Behind a servo motor's stator, this part carries the rear bearing and the resolver and leads the wires out. Depths run rearward from its front face, angles anticlockwise from the right as seen from the rear.

- Stator housing: 63 mm bore; M4 low-head screws at ±28.5 mm, each on a 7 x 1 mm bonded seal; 3 mm dowel on R35 at 150 degrees, 3 mm proud.
- Bearing: 26 x 8 mm, from 5.5 mm, held both ways; 67 N radial, 160 N rearward.
- Resolver: 36.83 mm, from 18 mm; turns 45 degrees each way, leads upward; M3 clamp screws on R22.3 at 10, 170 and 270 degrees.
- Two connector bases 35 mm above the axis, 13 mm back, 14.5 mm either side; M2.5 screws on a 19.8 mm square, reaching 3.5 mm in.
- Winding parts reach 1.8 mm; a 1 mm insulating cap lies between them and the casting. Phase and thermistor leads pass apart; earth has its own M4 screw.
- Cover: at 29 mm, M3 screws 56 x 28 mm apart, through 5.35 mm pilots that reach 1.5 mm in.
- Within 70 mm square, dust-tight and proof against water jets (IP65), 2,000 a year.

A hub, a web with wire windows and a room round them would take long to mill from solid, so at 2,000 a year I die-cast A380 and machine only the faces that fit. The outside leans 1 degree and the main cores 2. Fitting faces get 0.5 mm of stock and the connector pad up to 1 mm.

The web runs from 4 to 7.5 mm, which leaves 2.2 mm behind the winding's furthest part: 1 mm for the cap and 1.2 mm of air. Two crescent windows keep phase and thermistor leads apart. The bearing sits against a shoulder behind, with a circlip groove in front.

The hub, 43 mm across, leaves 3 mm round the resolver. A 116 degree notch in it lets the leads swing.

The M2.5 holes are blind, 5.1 mm deep with about 1 mm of metal below, so no water follows the threads. The spigot carries an O-ring groove.

The model, in FreeCAD:

```python
"""Rear housing. z = 0 is its front face; z points to the rear, and y up."""

import math
import FreeCAD as App
import Part
from FreeCAD import Vector

SIDE = 70
REAR_L = 29
GROOVES, GROOVE_PITCH, GROOVE_R, GROOVE_DEPTH = 5, 13, 1.5, 0.5  # along each face but the connector pad's
LEAD_IN = 0.5
SLIP_FIT = 0.03
SPIGOT_FIT = 0.08
BEARING_FIT = 0.01
PITCH = {2.5: 0.45, 3: 0.5, 4: 0.7}
CLEARANCE = {3: 3.4, 4: 4.5}
FLANGE_SCREW_PCD = 70
WALL_BORE_D = 22  # the shaft's way through the bearing wall, wider than the resolver's rotor
SPIGOT_L = 5
RING_GROOVE_W = 2
RING_GROOVE_DEPTH = 1.2
RING_LAND = 1.3
DOWEL_ANGLE = 330
DOWEL_HOLE_D, DOWEL_HOLE_DEPTH = 3.1, 3.5
PORT_AT = 28.5
DRILL_PAST = 2.5
STATOR_D = 63
REAR_BEARING = (10, 26, 8, 15.1, 4.76)
BORE_CLIP_D = 27.2
BORE_CLIP_T = 1.2
CLIP_PLAY = 0.1
RESOLVER_D = 36.83
CLEAT_ANGLES = (10, 170, 270)  # clear of the arc through which the leads swing
CLEAT_AT = 22.3
REAR_CORNER_R = 3
DRAFT_OUT, DRAFT_IN, DRAFT_PIN = 1, 2, 1.5  # the outside leans in to the rear
CAST_STOCK, PAD_STOCK, CAST_FILLET = 0.5, 1, 0.8
ROOM_SIDE, ROOM_TOP, ROOM_R = 63, 29, 1.8  # the room inside, at its mouth
HUB_FROM, WEB_FROM, WEB_TO, SPIGOT_BORE_D = 2, 4, 7.5, 57
REAR_HUB_D, RING_POCKET_D, RING_POCKET_W, RING_POCKET_TO = 43, 36, 4, 13
REAR_BEARING_AT, RESOLVER_AT = 5.5, 18
CLEAT_BOSS_D, EARTH_BOSS_D, EARTH_AT, EARTH_ANGLE = 7, 8, 23, 305
WINDOW_AT, WINDOW_W = 25.2, 3.8
PHASE_WINDOW, SENSOR_WINDOW = (40, 80), (118, 136)  # two crescents, from and to: the thermistor's leads pass apart from the phases
LEAD_NOTCH_ARC, LEAD_NOTCH_AT = 116, 23.5  # with its leads the resolver turns 48 degrees each way; nulling it to 8 poles takes 45
CORNER_BOSS_D = 10.5
CORNER_CORE_D = 4.2
REAR_CBORE_D = 7.5
REAR_CBORE_DEPTH = 4
HUB_TAP_DEPTH, COVER_TAP_DEPTH = 8, 10
PAD_TAP_DEPTH, PAD_DRILL_DEPTH, LEAD_HOLE_DEPTH = 4.3, 5.1, 8  # the connectors' screw holes are blind
COVER_SCREW_GRID = (56, 28)
COVER_BOSS_D = 7.5
PILOT_HOLE_D = 5.5
PILOT_HOLE_DEPTH = 2
CONNECTOR_AT, CONNECTOR_Y = 13, 14.5  # the bases' screw holes keep clear of the corner counterbores; plug nuts of 28 and 26 stand 2 apart
BASE_HOLES = 19.8
LEAD_HOLE_D = 15


def polar(radius, angle):
    return radius * math.cos(math.radians(angle)), radius * math.sin(math.radians(angle))


def drafted(depth, angle):
    return depth * math.tan(math.radians(angle))


def turned(*points, rounded=()):
    """A solid of revolution about z, from (diameter, z) points; those with the rounded indices get the cast fillet."""
    corners = [Vector(d / 2, 0, z) for d, z in points]
    bends = []
    for k, corner in enumerate(corners):
        start = middle = end = corner
        if k in rounded:
            back = (corners[k - 1] - corner).normalize()
            ahead = (corners[(k + 1) % len(corners)] - corner).normalize()
            half = back.getAngle(ahead) / 2
            start = corner + back * (CAST_FILLET / math.tan(half))
            end = corner + ahead * (CAST_FILLET / math.tan(half))
            middle = corner + (back + ahead).normalize() * (CAST_FILLET / math.sin(half) - CAST_FILLET)
        bends.append((start, middle, end))
    edges = []
    for k, (start, middle, end) in enumerate(bends):
        edges.append(Part.LineSegment(bends[k - 1][2], start).toShape())
        if k in rounded:
            edges.append(Part.Arc(start, middle, end).toShape())
    face = Part.Face(Part.Wire(edges))
    return face.revolve(Vector(0, 0, 0), Vector(0, 0, 1), 360)


def spigot_outline(bore, face, way):
    """(diameter, z) along a spigot with its O-ring groove, from the tip to the face that it stands on."""
    d, root = bore - SPIGOT_FIT, bore - 2 * RING_GROOVE_DEPTH
    steps = [(d - 2 * LEAD_IN, SPIGOT_L), (d, SPIGOT_L - LEAD_IN), (d, RING_LAND + RING_GROOVE_W), (root, RING_LAND + RING_GROOVE_W),
             (root, RING_LAND), (d, RING_LAND), (d, 0)]
    return [(diameter, face + way * z) for diameter, z in steps]


def tapped_hole(d, depth, past=DRILL_PAST):
    """A thread down from z = 0, and its tap drill's hole beyond, with the point of a 140 degree drill."""
    drill, end = d - PITCH[d], depth + past
    return turned((0, 0), (d, 0), (d, -depth), (drill, -depth), (drill, -end), (0, -end - drafted(drill / 2, 20)))


def grid(width, height):
    return [(i * width / 2, j * height / 2) for i, j in ((1, 1), (-1, 1), (-1, -1), (1, -1))]


REAR_DOWEL = polar(FLANGE_SCREW_PCD / 2, DOWEL_ANGLE + 180)
PORTS = grid(2 * PORT_AT, 2 * PORT_AT)
COVER_SCREWS = grid(*COVER_SCREW_GRID)
CLEAT_SCREWS = [polar(CLEAT_AT, angle) for angle in CLEAT_ANGLES]
EARTH_SCREW = polar(EARTH_AT, EARTH_ANGLE)
CONNECTORS = [(CONNECTOR_Y, CONNECTOR_AT), (-CONNECTOR_Y, CONNECTOR_AT)]  # power, feedback: across the pad, and along it
PAD_SCREWS = [(y + a, z + b) for y, z in CONNECTORS for a, b in grid(BASE_HOLES, BASE_HOLES)]


def groove_spots(faces):
    """The centres of the grooves' arcs, on the faces at these angles."""
    out = SIDE / 2 + GROOVE_R - GROOVE_DEPTH
    return [App.Rotation(Vector(0, 0, 1), angle).multVec(Vector(out, (k - (GROOVES - 1) / 2) * GROOVE_PITCH, 0))
            for angle in faces for k in range(GROOVES)]


def outline_wire(arcs, z, inset=0):
    """A wire at z along (x, y, radius) arcs and their tangents, counterclockwise; arcs of negative radius bulge into it."""
    following = arcs[1:] + arcs[:1]
    normals = []  # the outward direction where each arc passes into the next
    for (x1, y1, r1), (x2, y2, r2) in zip(arcs, following):
        apart = math.hypot(x2 - x1, y2 - y1)
        normals.append(math.atan2(y2 - y1, x2 - x1) - math.acos(round((r1 - r2) / apart, 12)))
    edges = []
    for k, ((x1, y1, r1), (x2, y2, r2)) in enumerate(zip(arcs, following)):
        before, after = normals[k - 1], normals[k]
        r1, r2 = r1 - inset, r2 - inset
        circle = Part.Circle(Vector(x1, y1, z), Vector(0, 0, 1), abs(r1))
        if r1 > 0:
            edges.append(Part.ArcOfCircle(circle, before, after).toShape())
        else:
            edges.append(Part.ArcOfCircle(circle, after + math.pi, before + math.pi).toShape())
        start = Vector(x1 + r1 * math.cos(after), y1 + r1 * math.sin(after), z)
        end = Vector(x2 + r2 * math.cos(after), y2 + r2 * math.sin(after), z)
        if (end - start).Length > 1e-5:
            edges.append(Part.LineSegment(start, end).toShape())
    return Part.Wire(edges)


def tapering(arcs, start, end, angle=DRAFT_IN):
    """That outline at start, narrowing to end."""
    return Part.makeLoft([outline_wire(arcs, start), outline_wire(arcs, end, drafted(abs(end - start), angle))], True, True)


def room_outline():
    """The mouth of the room, round the screw bosses."""
    wall, top = ROOM_SIDE / 2 - ROOM_R, ROOM_TOP - ROOM_R
    x, y = COVER_SCREWS[0]
    cover_r, corner_r = COVER_BOSS_D / 2, CORNER_BOSS_D / 2
    beside_cover = math.sqrt((cover_r + ROOM_R) ** 2 - (wall - x) ** 2)
    beside_corner = PORT_AT - corner_r - ROOM_R
    below_top = PORT_AT - math.sqrt((corner_r + ROOM_R) ** 2 - (PORT_AT - top) ** 2)
    side = [(wall, y - beside_cover, ROOM_R), (x, y, -cover_r), (wall, y + beside_cover, ROOM_R),
            (wall, beside_corner, ROOM_R), (PORT_AT, PORT_AT, -corner_r)]
    upper = side + [(below_top, top, ROOM_R)]
    lower = side + [(beside_corner, wall, ROOM_R)]
    return (upper + [(-x, y, r) for x, y, r in reversed(upper)]
            + [(-x, -y, r) for x, y, r in lower] + [(x, -y, r) for x, y, r in reversed(lower)])


def hub_outline(root):
    """The hub and its bosses, wider by root than at the rear."""
    hub_r = (REAR_HUB_D + root) / 2
    bosses = [(CLEAT_AT, angle, CLEAT_BOSS_D) for angle in CLEAT_ANGLES] + [(EARTH_AT, EARTH_ANGLE, EARTH_BOSS_D)]
    arcs = []
    for at, angle, d in bosses:
        boss_r = (d + root) / 2
        out = hub_r + ROOM_R
        aside = math.degrees(math.acos((out ** 2 + at ** 2 - (boss_r + ROOM_R) ** 2) / (2 * out * at)))
        arcs += [(*polar(out, angle - aside), -ROOM_R), (*polar(at, angle), boss_r),
                 (*polar(out, angle + aside), -ROOM_R), (0, 0, hub_r)]
    return arcs


def window_outline(angles):
    start, end = angles
    outer, inner, r = WINDOW_AT + WINDOW_W / 2, WINDOW_AT - WINDOW_W / 2, WINDOW_W / 2 - 0.3

    def corner(radius, angle, way):
        return (*polar(radius, angle + way * math.degrees(math.asin(r / radius))), r)

    return [(0, 0, outer), corner(outer - r, end, -1), corner(inner + r, end, -1),
            (0, 0, -inner), corner(inner + r, start, 1), corner(outer - r, start, 1)]


def lean(depth):
    """How much a cored diameter narrows over that depth."""
    return 2 * drafted(depth, DRAFT_IN)


def cored_holes(spots, d, bottom, top):
    """Holes formed by two pins that meet halfway."""
    hole = turned((0, bottom), (d, bottom), (d - 2 * drafted((top - bottom) / 2, DRAFT_PIN), (bottom + top) / 2), (d, top), (0, top))
    return [hole.translated(Vector(x, y, 0)) for x, y in spots]


def front_core(start, end):
    """The die's front core: the recess, a ring pocket round the bearing hub, and the bearing pocket."""
    outer, inner, narrower = RING_POCKET_D + RING_POCKET_W, RING_POCKET_D - RING_POCKET_W, lean(RING_POCKET_TO - WEB_FROM)
    pocket_d, bore_d, floor = REAR_BEARING[1] - 2 * CAST_STOCK, WALL_BORE_D - 2 * CAST_STOCK, REAR_BEARING_AT + REAR_BEARING[2] - CAST_STOCK
    return turned((0, start), (SPIGOT_BORE_D + lean(WEB_FROM - start), start), (SPIGOT_BORE_D, WEB_FROM), (outer, WEB_FROM),
                  (outer - narrower, RING_POCKET_TO), (inner + narrower, RING_POCKET_TO), (inner, HUB_FROM), (pocket_d, HUB_FROM),
                  (pocket_d - lean(floor - HUB_FROM), floor), (bore_d, floor), (bore_d - lean(end - floor), end), (0, end),
                  rounded=range(2, 9))


def rear_housing_casting():
    """The rear housing as it leaves the die, with stock on all faces that fit."""
    front, back, tip = -CAST_STOCK, REAR_L + CAST_STOCK, -SPIGOT_L - CAST_STOCK
    seat_floor = RESOLVER_AT + CAST_STOCK
    root = lean(back - WEB_TO)
    room = tapering(room_outline(), back, WEB_TO)
    # the hub stands in it, with bosses for the resolver's cleats and the earth screw
    room = room.cut(tapering(hub_outline(root), WEB_TO, back))
    room = room.makeFillet(CAST_FILLET, [e for e in room.Edges if e.CenterOfMass.z < WEB_TO + 0.01])

    corners = grid(SIDE - 2 * REAR_CORNER_R, SIDE + PAD_STOCK - 2 * REAR_CORNER_R)
    casting = tapering([(x, y + PAD_STOCK / 2, REAR_CORNER_R) for x, y in corners], front, back, DRAFT_OUT)
    groove_end_r = GROOVE_R + drafted(back - front, DRAFT_OUT)
    casting = casting.cut([Part.makeCone(GROOVE_R, groove_end_r, back - front, spot + Vector(0, 0, front))
                           for spot in groove_spots((0, 180, 270))])
    casting = casting.cut(room)
    # spigot
    spigot_d = STATOR_D + 2 * CAST_STOCK
    spigot = Part.makeCone((spigot_d - lean(SPIGOT_L)) / 2, spigot_d / 2, front - tip, Vector(0, 0, tip))
    casting = casting.fuse(spigot).removeSplitter()
    casting = casting.makeFillet(CAST_FILLET, [e for e in casting.Edges
                                               if isinstance(e.Curve, Part.Circle) and abs(2 * e.Curve.Radius - spigot_d) < 0.01])
    casting = casting.cut(front_core(tip, seat_floor))
    # the die's rear cores: resolver seat, notch in which its leads swing, windows for the stator's leads
    seat_d = RESOLVER_D - 2 * CAST_STOCK
    casting = casting.cut(turned((0, seat_floor), (seat_d - lean(back - seat_floor), seat_floor), (seat_d, back), (0, back), rounded=(1,)))
    notch_r, notch_depth = REAR_HUB_D / 2 + ROOM_R, back - LEAD_NOTCH_AT
    narrower = drafted(notch_depth, DRAFT_IN)
    apex = Vector(0, 0, back)
    ends = [Vector(*polar(SIDE, 90 + side * LEAD_NOTCH_ARC / 2), back) for side in (-1, 1)]
    notch = Part.Face(Part.makePolygon([apex, *ends, apex])).extrude(
        Vector(0, narrower / math.sin(math.radians(LEAD_NOTCH_ARC / 2)), -notch_depth))
    notch = notch.common(Part.makeCone(notch_r - narrower, notch_r, notch_depth, Vector(0, 0, LEAD_NOTCH_AT)))
    casting = casting.cut(notch)
    for angles in (PHASE_WINDOW, SENSOR_WINDOW):
        casting = casting.cut(tapering(window_outline(angles), WEB_TO, WEB_FROM))
    casting = casting.cut(cored_holes(PORTS, CORNER_CORE_D, front, back))
    return casting.removeSplitter()


bearing_d, floor, groove = REAR_BEARING[1] + BEARING_FIT, REAR_BEARING_AT + REAR_BEARING[2], REAR_BEARING_AT - BORE_CLIP_T - CLIP_PLAY
housing = rear_housing_casting()
# turned from the front: spigot, seating face, bearing pocket with its circlip groove
housing = housing.cut(turned((SPIGOT_BORE_D, -SPIGOT_L), *spigot_outline(STATOR_D, 0, -1), (2 * SIDE, 0), (2 * SIDE, -2 * SPIGOT_L),
                             (SPIGOT_BORE_D, -2 * SPIGOT_L)))
housing = housing.cut(turned((0, HUB_FROM), (bearing_d + 2 * LEAD_IN, HUB_FROM), (bearing_d, HUB_FROM + LEAD_IN), (bearing_d, groove),
                             (BORE_CLIP_D, groove), (BORE_CLIP_D, REAR_BEARING_AT), (bearing_d, REAR_BEARING_AT), (bearing_d, floor),
                             (WALL_BORE_D, floor), (WALL_BORE_D, REAR_L), (0, REAR_L)))
# milled and bored from the rear: face and resolver seat
housing = housing.cut(Part.makeBox(2 * SIDE, 2 * SIDE, 2 * CAST_STOCK, Vector(-SIDE, -SIDE, REAR_L)))
housing = housing.cut(turned((0, RESOLVER_AT), (RESOLVER_D + SLIP_FIT, RESOLVER_AT), (RESOLVER_D + SLIP_FIT, REAR_L - LEAD_IN),
                             (RESOLVER_D + 2 * LEAD_IN, REAR_L), (0, REAR_L)))
down = Vector(0, 0, -1)
for x, y in PORTS:
    housing = housing.cut(Part.makeCylinder(CLEARANCE[4] / 2, REAR_L + SPIGOT_L, Vector(x, y, REAR_L), down))
    housing = housing.cut(Part.makeCylinder(REAR_CBORE_D / 2, REAR_CBORE_DEPTH, Vector(x, y, REAR_L), down))
for x, y in COVER_SCREWS:
    housing = housing.cut(tapped_hole(3, COVER_TAP_DEPTH).translated(Vector(x, y, REAR_L)))
    housing = housing.cut(Part.makeCylinder(PILOT_HOLE_D / 2, PILOT_HOLE_DEPTH, Vector(x, y, REAR_L), down))
for x, y in CLEAT_SCREWS:
    housing = housing.cut(tapped_hole(3, HUB_TAP_DEPTH).translated(Vector(x, y, REAR_L)))
housing = housing.cut(tapped_hole(4, HUB_TAP_DEPTH + 1).translated(Vector(*EARTH_SCREW, REAR_L)))
housing = housing.cut(Part.makeCylinder(DOWEL_HOLE_D / 2, DOWEL_HOLE_DEPTH, Vector(*REAR_DOWEL, 0)))
# connector pad
housing = housing.cut(Part.makeBox(2 * SIDE, 2 * PAD_STOCK, 2 * SIDE, Vector(-SIDE, SIDE / 2, -SIDE)))
inward = Vector(0, -1, 0)
for y, z in CONNECTORS:
    housing = housing.cut(Part.makeCylinder(LEAD_HOLE_D / 2, LEAD_HOLE_DEPTH, Vector(-y, SIDE / 2, z), inward))
for y, z in PAD_SCREWS:
    housing = housing.cut(Part.makeCylinder((2.5 - PITCH[2.5]) / 2, PAD_DRILL_DEPTH, Vector(-y, SIDE / 2, z), inward))
    housing = housing.cut(Part.makeCylinder(2.5 / 2, PAD_TAP_DEPTH, Vector(-y, SIDE / 2, z), inward))

result = housing.removeSplitter()
Part.show(result)
```
